A short spindle that carries a gripper runs in two 6005 ball bearings in one straight housing bore. The housing has a shoulder behind the rear bearing and a circlip before the front one, and the outer rings need to be kept apart between them.

- Housing bore: 47 mm.
- Distance between the facing sides of the bearings: 45 mm.
- Bearings: outer ring 47 mm across, to be backed by a face that reaches in to 43.8 mm or less; the inner ring is about 32 mm across and turns.
- Spindle between the bearings: 25 mm, turning.
- Push along the spindle: up to 295 N in either direction, which passes from one outer ring to the other.
- Fitted by sliding in together with the bearings.
- 12 a year.

Whichever way the spindle is pushed, the force reaches the far outer ring through this tube. It is small: the end faces run from 40 to 45.8 mm across inside the chamfer, about 390 mm², so 295 N gives about 0.8 MPa. Strength does not decide the wall, and aluminium is enough.

The bore of 40 mm keeps the tube well outside the turning inner rings, with 4 mm of room a side. The outside is 46.8 mm, 0.2 mm less than the housing, so the tube slides in with the bearings and does not jam. That leaves a wall of 3.4 mm, stiff enough to hold in soft jaws.

Those jaws matter because the ends must be parallel; otherwise the outer rings would be pressed askew. The tube is turned and bored from bar and then faced to its 45 mm.

CAD program (CadQuery, mm):

```python
"""Bearing spacer."""

import cadquery as cq

LEAD = 0.5  # chamfer on the outer edge of each end
SPINDLE_BEARING = (25, 47, 12)
BEARING_Y = (-162, -105)

_, seat, width = SPINDLE_BEARING
length = BEARING_Y[1] - BEARING_Y[0] - width

spacer = (
    cq.Workplane("XY")
    .circle((seat - 0.2) / 2)
    .extrude(length)
    .edges("%CIRCLE")
    .chamfer(LEAD)
    .faces(">Z")
    .workplane()
    .hole(seat - 7)
)

result = spacer
```
